This cover closes the lower front of an indoor robot vehicle. Distances are forward from the drive axle, to either side of the centreline, and up from the ground.

- It wraps a floor plate between heights 35 and 45. The plate's front is bowed at radius 1955, reaches 615.9 forward, and has sides at ±285.9 and 45° corners that leave them 555.3 forward, rounded at 6. M4 threads in its edge lie at height 40: at ±50 and ±195 in front, and 535 forward on each side.
- A touch edge's rail, 15 mm high, is screwed over it at height 40.
- A 60 mm square scanner stands 550 forward, its window starting at height 154.
- Behind, a 2 mm ledge ends at 509.5, its top at 154.
- A removable hatch fills the front's middle from 590 forward and from height 112 up. Its opening is 150 wide at the top and 138 at the foot. Two 2.9 mm tapping screws hold it, 603 forward at ±60.
- Each corner shows an upright lamp, 11 wide, from height 74 to 154.
- Room: 625 forward, ±290 sideways, heights 30 to 154.
- 100 a year, indoors.

A bowed front with corners, a hatch seat and lamp windows would take many folded and welded pieces. One PC-ABS moulding holds them all, and paint matches it to the other covers.

The walls are 4 mm thick, the top 3 mm. The outside leans 0.6° so that it leaves the mould. Wedge ribs at the rear edges and beside the lamp windows lean 3°, so the mould can shut against them without scuffing. The rear ribs start at height 48, above the floor plate.

At height 40 the wall lies less than 0.1 mm from the plate, so a bump on the touch edge goes straight into steel. Six 4.5 mm holes take the screws there. The top has a notch round the scanner, 76 mm wide and 79 mm deep from the rear edge, which runs at its full width into the hatch's opening at 590. A notch with corners rounded at 12 that stops 2 mm short of the opening leaves a strip between them, 2 mm wide and 3 mm thick, which is too weak: over its 52 mm straight length, 25 N on the middle bends it to 54 MPa, about where PC-ABS yields. Two pads under the top carry the ledge flush, and two bosses take the hatch's tapping screws. Two shallow panels, 2 and 1.5 mm deep, are sunk in the front; they need a slide in the mould.

The part in CadQuery (millimetres):

```python
"""Nose."""

import math
import cadquery as cq

END = 605
SIDE = 290
SKIN = 1.5
SEAM = 1
SKIN_Z = 33
FRONT_SEAM = 509.5
LOW_CORNER = 48
NOSE = 620
FRONT_LEDGE_Z = 154
LEDGE_T = 2
NOSE_WALL, NOSE_TOP_T, NOSE_DRAFT, HATCH_Y, HATCH_Z = 4, 3, 0.6, 75, 112
LIGHT_W, LIGHT_Z, LIGHT_TOP, LIGHT_OFF = 11, 74, 24, -1  # upright front lights
EDGE_Z = 40
SHUT_OFF = 3
ROOT_R = 1.5
RIB_T, RIB_FOOT = 2, 48  # the ribs that lean the nose's open edges; those at its back start above the floor plate
INSIDE = SIDE - SKIN
FRONT_SCANNER_X = 550
CLEAR = {2.5: 2.9, 3: 3.4, 4: 4.5, 5: 5.5, 6: 6.6, 8: 9, 10: 11}
BOTH = (-1, 1)


def polar(r, angle, z=0):
    return cq.Vector(r * math.cos(math.radians(angle)), r * math.sin(math.radians(angle)), z)


def mirrored(half):
    """The (y, z) corners of one half, and their mirror images across the middle."""
    return half + [(-y, z) for y, z in reversed(half)]


def bar(half, x, length):
    """A symmetric profile, given by the corners of one half, run along x."""
    return cq.Workplane("YZ", origin=(x, 0, 0)).polyline(mirrored(half)).close().extrude(length)


def block(xs, ys, zs):
    size = [abs(b - a) for a, b in (xs, ys, zs)]
    return cq.Workplane("XY").box(*size).translate((sum(xs) / 2, sum(ys) / 2, sum(zs) / 2))


def holes(body, places, d, depth):
    """Holes from each place inward, open a little outward for a curved face."""
    for point, normal in places:
        body = body.cut(cq.Solid.makeCylinder(d / 2, depth + 0.3, point + normal * 0.3, normal * -1))
    return body


NOSE_R = ((SIDE - LOW_CORNER) ** 2 + (NOSE - END) ** 2) / (2 * (NOSE - END))
HATCH_SCREWS = [(603, s * 60) for s in BOTH]


def nose_screws(side):
    turns = [math.degrees(math.asin(side * y / NOSE_R)) for y in (50, 195)]
    front = [(cq.Vector(NOSE - NOSE_R, 0, 0) + polar(NOSE_R, a, EDGE_Z), polar(1, a)) for a in turns]
    return front + [(cq.Vector(535, side * SIDE, EDGE_Z), cq.Vector(0, side, 0))]


def nose_plan(inset, start):
    """The bowed front with its cut corners, from x = start on."""
    side, r = SIDE - inset, NOSE_R - inset
    cut = END + SIDE - LOW_CORNER - inset * math.sqrt(2)
    centre = NOSE - NOSE_R
    # where the cut corner meets the bow
    x = (centre + cut) / 2 + math.sqrt(r**2 / 2 - ((cut - centre) / 2) ** 2)
    wire = (
        cq.Workplane("XY")
        .moveTo(start, -side)
        .lineTo(cut - side, -side)
        .lineTo(x, x - cut)
        .threePointArc((centre + r, 0), (x, cut - x))
        .lineTo(cut - side, side)
        .lineTo(start, side)
        .close()
        .val()
    )
    return cq.Sketch().face(wire).vertices("not <X").fillet(max(10 - inset, 6))


def nose_lean(z):
    return (z - SKIN_Z) * math.tan(math.radians(NOSE_DRAFT))


def front_light(body, side):
    """Put a body on the cut corner, at the ledge's height; z is up and x looks out."""
    out = cq.Vector(1, side, 0).normalized()
    middle = cq.Vector(END - LOW_CORNER / 2, side * (SIDE - LOW_CORNER / 2), FRONT_LEDGE_Z) - out * nose_lean(FRONT_LEDGE_Z)
    return body.rotate((0, 0, 0), (0, 0, 1), side * 45).translate(middle + cq.Vector(out.x, -out.y, 0) * LIGHT_OFF)


def nose_body(inset, start, top):
    return (
        cq.Workplane("XY", origin=(0, 0, SKIN_Z))
        .placeSketch(nose_plan(inset, start))
        .extrude(top - SKIN_Z, taper=NOSE_DRAFT)
    )


def light_ribs(side):
    """A wedge behind a light; the window parts it into two ribs."""
    low, lean = LIGHT_Z - FRONT_LEDGE_Z, math.tan(math.radians(SHUT_OFF))
    foot, half = nose_lean(FRONT_LEDGE_Z) - nose_lean(LIGHT_Z) - NOSE_WALL, LIGHT_W / 2 + RIB_T
    wedge = (
        cq.Workplane("XZ")
        .polyline([(foot + lean * 5, low - 5), (foot + lean * low, 0), (0, 0), (0, low - 5)])
        .close()
        .extrude(2 * half, both=True)
        .intersect(bar([(1 - half, low - 5), (-0.5 - half, 0)], -LIGHT_TOP, 2 * LIGHT_TOP))
    )
    return front_light(wedge, side)


def nose_room():
    """The inside, rounded under the top, and run out at the back between two ribs."""
    under, lean = FRONT_LEDGE_Z - NOSE_TOP_T, math.tan(math.radians(SHUT_OFF))
    mouth = [(NOSE_WALL + nose_lean(RIB_FOOT) + (z - RIB_FOOT) * lean - SIDE, z) for z in (SKIN_Z, under)]
    back = FRONT_SEAM + SEAM / 2 + RIB_T
    room = (
        nose_body(NOSE_WALL, back, under)
        .edges(cq.selectors.BoxSelector((back - 1, -SIDE, SKIN_Z + 1), (back + 2, SIDE, under - 1)))
        .fillet(RIB_T)
        .faces(">Z")
        .edges()
        .fillet(ROOT_R)
        .union(bar(mouth, FRONT_SEAM + 8, -80))
    )
    for side in BOTH:
        room = room.cut(light_ribs(side))
    return room


def nose_panel(corners, depth):
    """What the sunk panel or the chin takes out of the front, run on forward."""
    return bar(corners, END - 10, 80).cut(nose_body(depth, FRONT_SEAM, FRONT_LEDGE_Z))


def nose_shell():
    """The whole lower front, with the notch for the scanner."""
    return (
        nose_body(0, FRONT_SEAM + SEAM / 2, FRONT_LEDGE_Z)
        .cut(nose_room())
        .cut(nose_panel([(-192, 94), (-212, 146)], 2))
        .cut(nose_panel([(-222, 58), (-196, 88)], 1.5))
        .cut(block((FRONT_SEAM - 10, FRONT_SCANNER_X + 40.3), (-38, 38), (0, FRONT_LEDGE_Z + 1)))  # runs into the hatch's opening, and ends in the gap round the hatch
    )


def hatch_zone():
    return bar([(6 - HATCH_Y, HATCH_Z), (-HATCH_Y, FRONT_LEDGE_Z + 1)], FRONT_SCANNER_X + 40, 50)


def light_zone(side):
    corners = [(0.5 - LIGHT_W / 2, LIGHT_Z - FRONT_LEDGE_Z), (-0.5 - LIGHT_W / 2, 1)]
    return front_light(bar(corners, -LIGHT_TOP, LIGHT_TOP + 2), side)


def nose_moulding():
    top, under = FRONT_LEDGE_Z, FRONT_LEDGE_Z - NOSE_TOP_T
    nose = nose_shell().cut(hatch_zone())
    for side, (x, y) in zip(BOTH, HATCH_SCREWS):
        nose = (
            nose.cut(light_zone(side))
            .union(block((FRONT_SEAM - 10, FRONT_SEAM + 5), (side * 45, side * (INSIDE - 15)), (top - LEDGE_T - 3, top - LEDGE_T)))  # carries the ledge
            .union(block((x - 6, x + 5), (y - side * 6, side * (HATCH_Y + 3)), (under - 2.5, under)))  # carries the hatch
            .union(cq.Workplane(obj=cq.Solid.makeCone(2.9, 3.1, 8, cq.Vector(x, y, under - 8))))
        )
    return holes(nose, [(cq.Vector(x, y, under), cq.Vector(0, 0, 1)) for x, y in HATCH_SCREWS], 2.3, 8)


result = holes(nose_moulding(), nose_screws(-1) + nose_screws(1), CLEAR[4], NOSE_WALL + 0.5)
```
